A truck's fork frame shifts 50 mm to either side while its lower bar, a flat steel track, presses on two replaceable pads with up to 37 kN each. Each pad is held on a steel seat, 90 × 70 mm, by four M6 screws from behind, 70 apart across and 44 in height, which stand 6 out of the seat. Grease comes through a 4 mm hole in the track; with the frame centred, it lies 25 to one side of the pad's centre and 20 above it. Speed is 50 mm/s, in a dusty warehouse. The yearly number is 300.

Slow sliding under high pressure, with grease, suits phosphor bronze, which wears before the steel track does. The pad is sawn from flat bar to the seat's 90 × 70 and is 8 thick.

The screws enter by 6, so their ends lie 2 below the sliding face. The grease groove is shallower than that, so it wears away before the screws reach the track, and shows when the pad is due.

The grease groove is an H, 4 wide and 1.5 deep, with upright legs at 25 to each side of the centre. When the frame is centred, the track's hole lies over one leg; after a full shift of 50 toward the other, it lies over that one. The crossbar joins the two, so either position greases the whole pad.

Groove and holes leave about 5,580 mm² of face, and 37,000 / 5,580 = 6.6 MPa.

The part in OpenSCAD (millimetres):

```openscad
// Slide pad.

$fn = 96;
eps = 0.01;

function grid(xs, ys) = [for (x = xs, y = ys) [x, y]];

PAD = [90, 70, 8];
PAD_SCREWS = grid([-70 / 2, 70 / 2], [-44 / 2, 44 / 2]);
PAD_GROOVE = [50, 50, 4, 1.5];

across = PAD_GROOVE[0];
high = PAD_GROOVE[1];
wide = PAD_GROOVE[2];
deep = PAD_GROOVE[3];

module bore(d, ends, spots = [[0, 0]]) {
    for (s = spots)
        translate([s[0], s[1], ends[0] - eps])
            cylinder(d = d, h = ends[1] - ends[0] + 2 * eps);
}

module slot(length, width) {
    hull()
        for (y = [-length / 2, length / 2])
            translate([0, y])
                circle(d = width);
}

module groove() {
    square([across, wide], center = true);
    for (x = [-across / 2, across / 2])
        translate([x, 0])
            slot(high, wide);
}

difference() {
    translate([-PAD[0] / 2, -PAD[1] / 2, 0])
        cube(PAD);
    translate([0, 0, PAD[2] - deep])
        linear_extrude(deep + eps)
            groove();
    bore(6, [0, PAD[2]], PAD_SCREWS);
}
```
